- The conducting plane under the satellite antenna of a robotic mower; it shields the antenna from signals reflected off the ground.
- Antenna: round, 62 mm across, 110 g, with two ears whose screw holes are 76 mm apart. It lies flat on the plane.
- Below: two plastic posts, 6.5 across, also 76 apart, for the same two ST2.9 screws.
- Room under the hood: 110 mm along the line of the screws and 100 mm across it, centred on the antenna.
- Must stay flat under the antenna when the mower bumps over roots.
- Damp air, no direct water. 20,000 a year.

All this piece needs is area, conductivity and flatness, so it is a plain blank. I take 92 × 84 mm, which reaches 15 mm beyond the antenna along the line of the screws and 11 mm across it, and stays clear of the hood.

Zinc-coated steel conducts well enough and doesn't rust in damp air. At 0.8 mm it weighs about 48 g and is stiff enough to lie on two posts without a rib or a fold. One stroke of a compound die pierces the two 3.3 mm holes and cuts the outline. The corners have a radius of 10. The antenna's own screws hold the plane, so it needs no others.

The part in CadQuery (millimetres):

```python
"""Ground plane."""

import cadquery as cq

CLEAR_3 = 3.3
ANTENNA_PITCH = 76

GROUND_T = 0.8

result = (
    cq.Workplane("XY")
    .rect(92, 84)
    .extrude(GROUND_T)
    .edges("|Z")
    .fillet(10)
    .cut(
        cq.Workplane("XY")
        .rarray(ANTENNA_PITCH, 1, 2, 1)
        .circle(CLEAR_3 / 2)
        .extrude(GROUND_T)
    )
)
```
